This insulating body carries the pin of a 1500 V outdoor solar connector (-40 to 85 °C, 2,000,000 a year). From the shoulder that stops its gland nut, the M15×1.5 thread runs 3.5 to 11 mm rearward, the nut's skirt has twelve ratchet teeth 15.5 mm across, and the rim takes an 11 mm spigot, 2 mm long with three 2 mm keys, that squeezes an 11.5×3 mm seal head; forward, an 8.1×4.5 mm weld-in collar ends at 12.4, the 4.8 mm contact (5.9 over barbs) necks to 4 mm at 19, and the joint face lies at 42.5. The mating nose enters 22.5 mm, 7.9 mm round with 7 mm flats, and its sealing ring needs a 9.7×5 mm mouth; beside the flats, two arms 5.2 mm wide and 11 long carry hooks reaching 8.25 mm off axis, which catch 6.8 mm from the face, hold 50 N and may open only by tool.

The body must insulate, guide the nose and hold two hooks, so I mould it in flame-retardant polycarbonate. Coring from above and below leaves a 12 mm sleeve, a 1.5 mm web and arched ribs, where solid walls would be near 5 mm.

Cores enter from both ends and the bore steps down toward their meeting place. There a conical seat stops the contact's shoulder. The nose's bore is 8.1 mm with 7.2 mm flats, so a plain round nose can't enter.

The hook passages end 7.6 mm off axis and bend each hook inward by 0.65 mm. Beyond them the hooks spring out into windows, whose catch faces lean 15° so that a pull draws them deeper. Bridges outside the windows keep fingers off, while a tool can reach in from above and below.

On the neck, two free-standing pawls 0.95 mm thick catch the nut's teeth by 0.4 mm. The rim has three notches for the keys.

The part in build123d (millimetres):

```python
"""Pin housing."""

from math import hypot, radians, tan
from build123d import *

BODY_D, SLEEVE_D, ARCH_D, CROWN_Z, CROWN_R = 18.5, 12, 14.6, 8.4, 10.8
RING_L, RIB, LAND_Z, POCKET_W, EDGE_R = 3, 1.8, 5.2, 14, 0.3
PAD_L, PAD_W, GATE_X, GATE_D, DIMPLE_D, DIMPLE_H = 6.4, 3.8, 4.5, 1, 2.6, 0.4
NECK_D, NECK_L, PAWL_Y, PAWL_Z, PAWL_T = 13.5, 3.5, 7.35, 3.65, 0.95
PAWL_L, PAWL_W, PAWL_GAP, PAWL_ROOM, PAWL_FOOT = 5.5, 2.3, 0.7, 0.8, 2.2  # the pawls stand free, so that they spring
WEB, DRAFT = 1.5, 0.6  # floor of the pockets, and degrees of draft
THREAD_D, PITCH, TAIL_L = 15, 1.5, 11  # M15 x 1.5
GLAND_D, GLAND_L, CHAMBER_D, SEAT_D = 11, 4.5, 8.6, 8.2  # seal mouth, crimp chamber and collar seat
BARB_ROOM_D, GUIDE_D, LIP_D, SOCKET_LIP_L, PIN_LIP_L = 6.4, 5, 4.15, 3, 0.5  # room for the barbs, and the contacts' front stops
PLAY = 0.3  # room round the hooks, and overtravel that lets each catch drop in
SOCKET_BODY_L = 18
NOSE_L = 22.5
ARM_W = 5.2
HOOK_X = 6.8
HOOK_H = 0.65
RAKE = 15  # degrees by which hook and window lean back, so that a pull draws the hook in
PIN_BODY_L, MOUTH_D, MOUTH_L, BORE_D, BORE_FLATS, BORE_L = 42.5, 9.7, 5, 8.1, 7.2, 23
CROSS_RIB_X, CROSS_RIB_W, WINDOW_L, WINDOW_Y = 14.8, 1.5, 5.4, 5.1
GUARD_Y, GUARD_Z = 8.35, 2.2
PASSAGE_IN, PASSAGE_OUT, PASSAGE_FLARE = 5.75, 7.6, 0.8  # the hooks' way to the windows
ENTRY_D, ENTRY_L, LEAD_IN = 10.7, 1.1, 0.4  # the mouth opens wider than the fitted O-ring
FLANGE_D = 12.8
KEYS, KEY_W, KEY_L = 3, 2, 1  # they keep the claw ring from turning with the nut
COLLAR_L = 4.5
TUBE_D = 4.8
PIN_D = 4
SHOULDER_X = 16.3
SHOULDER_L = 0.4
SOCKET_L = 33
BAND_L = 5.1
BARB_X = 10
PIN_STOP_X, SOCKET_STOP_X = PIN_BODY_L - BORE_L - PIN_LIP_L, SOCKET_BODY_L + NOSE_L - SOCKET_LIP_L
PIN_HOME, SOCKET_HOME = PIN_STOP_X - SHOULDER_X, SOCKET_STOP_X - SOCKET_L
PIN_COLLAR_X, SOCKET_COLLAR_X = (home + BARB_X - PLAY for home in (PIN_HOME, SOCKET_HOME))
LEAN = tan(radians(RAKE))
CATCH_X = PIN_BODY_L - HOOK_X + LEAN * HOOK_H + PLAY
TAPER = 2 * tan(radians(DRAFT))


def half_section(*rows):
    """The face between the X axis and an outline of (x, diameter) rows, to revolve."""
    with BuildSketch() as face:
        Polygon((rows[-1][0], 0), *[(x, d / 2) for x, d in reversed(rows)], (rows[0][0], 0), align=None)
    return face.sketch


def cored(x0, x1, width, floor, y=0):
    """A drafted recess from above and from below, each down to a floor."""
    with BuildPart() as room:
        with BuildSketch(Plane.XY.offset(-BODY_D / 2)):
            with Locations(((x0 + x1) / 2, y)):
                Rectangle(x1 - x0, width)
        extrude(amount=BODY_D / 2 - floor, taper=DRAFT)
        mirror(about=Plane.XY)
    return room.part


def pawl_room():
    """The recess in the neck in which the pawl on +Y stands, open toward +Z"""
    with BuildPart() as room:
        with BuildSketch(Plane.XY.offset(PAWL_Z - PAWL_L)):
            with Locations((-0.1, PAWL_Y - PAWL_T - PAWL_ROOM)):
                Rectangle(PAWL_W + 2 * PAWL_GAP, NECK_L, align=(Align.MAX, Align.MIN))
        extrude(amount=NECK_D / 2, taper=-DRAFT)
    return room.part


def pawl():
    """A blade along the neck's side. It trails over the nut's ratchet on tightening, and butts against it on loosening."""
    with BuildPart() as blade:
        with BuildSketch(Plane.YZ):
            Circle(THREAD_D / 2)
            with Locations((0, PAWL_Z - PAWL_L)):
                Rectangle(THREAD_D, PAWL_FOOT, align=(Align.MIN, Align.MAX), mode=Mode.INTERSECT)
        extrude(amount=PAWL_GAP + PAWL_W, both=True)
        with BuildSketch(Plane.XY.offset(PAWL_Z - PAWL_L)):
            with Locations((-PAWL_GAP, PAWL_Y)):
                Rectangle(PAWL_W, PAWL_T, align=Align.MAX)
        extrude(amount=PAWL_L, taper=DRAFT)
    return blade.part


def key_notches():
    """In the tail's rim, for the claw ring's keys"""
    with BuildPart() as room:
        with BuildSketch(Plane.YZ.offset(-TAIL_L)):
            with PolarLocations(FLANGE_D / 2, KEYS, 90):
                Rectangle(3, KEY_W + 0.2)
        extrude(amount=KEY_L + 0.2)
    return room.solids()


def barrel(length, pockets, gaps=()):
    """A round body cored down to its sleeve, arched ribs, a gate pad, pawls and a threaded tail."""
    with BuildPart() as body:
        revolve(half_section((0, BODY_D), (length, BODY_D)), Axis.X)
        add(cored(RING_L, length + 1, BODY_D, LAND_Z), mode=Mode.SUBTRACT)
        revolve(half_section((pockets[-1][1] - 1, ARCH_D), (length, ARCH_D)), Axis.X)
        add([cored(*span, POCKET_W, WEB / 2) for span in pockets] + [cored(*span, POCKET_W, LAND_Z) for span in gaps], mode=Mode.SUBTRACT)
        revolve(half_section((0, SLEEVE_D), (length, SLEEVE_D)), Axis.X)
        with BuildSketch():  # gate pad
            RectangleRounded(PAD_L, PAD_W, 0.8, align=(Align.MIN, Align.CENTER))
        extrude(amount=CROWN_Z + 0.5, taper=2)
        with BuildSketch(Plane.YZ):  # the rear ring is crowned flatter than its sides
            with Locations((0, CROWN_Z - CROWN_R)):
                Circle(CROWN_R)
            mirror(about=Plane.XZ, mode=Mode.INTERSECT)
        extrude(amount=length, mode=Mode.INTERSECT)
        with BuildSketch(Plane.XZ):  # draft on both ends
            Trapezoid(length, BODY_D, 90 - DRAFT, align=Align.MIN)
            mirror(about=Plane.XZ)
        extrude(amount=BODY_D, both=True, mode=Mode.INTERSECT)
        rims = body.edges().filter_by(GeomType.ELLIPSE)
        fillet([e for e in rims if e.center().X < 1 or abs(hypot(e.center().Y, e.center().Z) - ARCH_D / 2) < 0.01], EDGE_R)
        with Locations((GATE_X, 0, CROWN_Z)):  # the gate's stub, sunk in a dimple
            Cone(DIMPLE_D / 2 - DIMPLE_H, DIMPLE_D / 2 + DIMPLE_H, 2 * DIMPLE_H, mode=Mode.SUBTRACT)
            Cylinder(GATE_D / 2, DIMPLE_H, align=(Align.CENTER, Align.CENTER, Align.MAX))
        revolve(half_section((-TAIL_L, NECK_D), (PITCH / 2 - TAIL_L, THREAD_D), (-NECK_L - 0.5, THREAD_D),
                             (-NECK_L, NECK_D), (1, NECK_D)), Axis.X)
        add([pawl_room(), pawl_room().rotate(Axis.X, 180), *key_notches()], mode=Mode.SUBTRACT)
        add([pawl(), pawl().rotate(Axis.X, 180)])
    return body.part


def rear_bore(collar_x, stop_x, *lip):
    """Seal mouth, crimp chamber, collar seat, barb room and guide, then the rows of the front stop"""
    mouth_x, seat_x, guide_x = GLAND_L - TAIL_L, collar_x - COLLAR_L + 1, collar_x + BAND_L + 0.5
    return half_section((-TAIL_L, GLAND_D + LEAD_IN), (0.5 - TAIL_L, GLAND_D + 0.2), (mouth_x, GLAND_D),
                        (mouth_x, CHAMBER_D + TAPER * (seat_x - mouth_x)), (seat_x - 1, CHAMBER_D), (seat_x, SEAT_D), (collar_x, SEAT_D),
                        (collar_x, BARB_ROOM_D), (guide_x, GUIDE_D + TAPER * (stop_x - guide_x)), (stop_x, GUIDE_D), *lip)


def pin_bore():
    """It ends in a conical seat for the pin's shoulder"""
    back, front = (PIN_STOP_X - SHOULDER_L * (d - PIN_D) / (TUBE_D - PIN_D) for d in (GUIDE_D, LIP_D))
    return rear_bore(PIN_COLLAR_X, back, (front, LIP_D), (PIN_STOP_X + PIN_LIP_L, LIP_D))


def nose_section(d, flats):
    """The nose's keyed outline: round, with two flats."""
    with BuildSketch() as face:
        Circle(d / 2)
        Rectangle(flats, BODY_D, mode=Mode.INTERSECT)
    return face.sketch


def front_bore():
    """The pin housing's mouth, keyed bore and two latch passages, each with its lead-in"""
    with BuildPart() as room:
        for x, outward, upward in ((CATCH_X - 1, 0, 0), (CATCH_X + 1, 0, 0), (PIN_BODY_L - ENTRY_L, PLAY, 0), (PIN_BODY_L, LEAD_IN, PASSAGE_FLARE)):
            grown = TAPER * (x - CATCH_X + 1)
            with BuildSketch(Plane.YZ.offset(x)):
                with Locations(((PASSAGE_IN + PASSAGE_OUT + outward) / 2, 0)):
                    RectangleRounded(PASSAGE_OUT + outward - PASSAGE_IN + grown, ARM_W + 2 * (PLAY + upward) + grown, max(EDGE_R, upward))
        loft(ruled=True)
        mirror(about=Plane.XZ)
        with BuildSketch(Plane.YZ.offset(PIN_BODY_L - BORE_L)):
            add(nose_section(BORE_D, BORE_FLATS))
        extrude(amount=BORE_L, taper=-DRAFT)
        with BuildSketch(Plane.YZ.offset(PIN_BODY_L - MOUTH_L - 3 * LEAD_IN)):
            add(nose_section(BORE_D, BORE_FLATS))
        extrude(amount=3 * LEAD_IN, taper=-32)
        revolve(Pos(PIN_BODY_L) * half_section((-MOUTH_L, MOUTH_D), (-ENTRY_L, MOUTH_D), (0, ENTRY_D)), Axis.X)
    return room.part


def windows():
    """The hooks spring out into these, and the release tool's prongs reach in."""
    with BuildPart() as room:
        with BuildSketch():
            Polygon((CATCH_X - WINDOW_L, WINDOW_Y), (CATCH_X, WINDOW_Y), (CATCH_X, PASSAGE_OUT),
                    (CATCH_X + LEAN * (GUARD_Y - PASSAGE_OUT), GUARD_Y), (CATCH_X - WINDOW_L, GUARD_Y), align=None)
        extrude(amount=BODY_D / 2, taper=-DRAFT)
        mirror(about=Plane.XY)
        mirror(about=Plane.XZ)
    return room.solids()


window_x = CATCH_X - WINDOW_L
with BuildPart() as housing:
    add(barrel(PIN_BODY_L, [(RING_L, CROSS_RIB_X), (CROSS_RIB_X + CROSS_RIB_W, window_x - RIB)],
               [(window_x, CATCH_X), (CATCH_X + RIB, PIN_BODY_L - RIB)]))
    add([*windows(), *[cored(window_x, CATCH_X + PLAY, 2, GUARD_Z, side * (GUARD_Y + 0.9)) for side in (1, -1)]], mode=Mode.SUBTRACT)
    add(front_bore(), mode=Mode.SUBTRACT)
    revolve(pin_bore(), Axis.X, mode=Mode.SUBTRACT)

result = housing.part
```
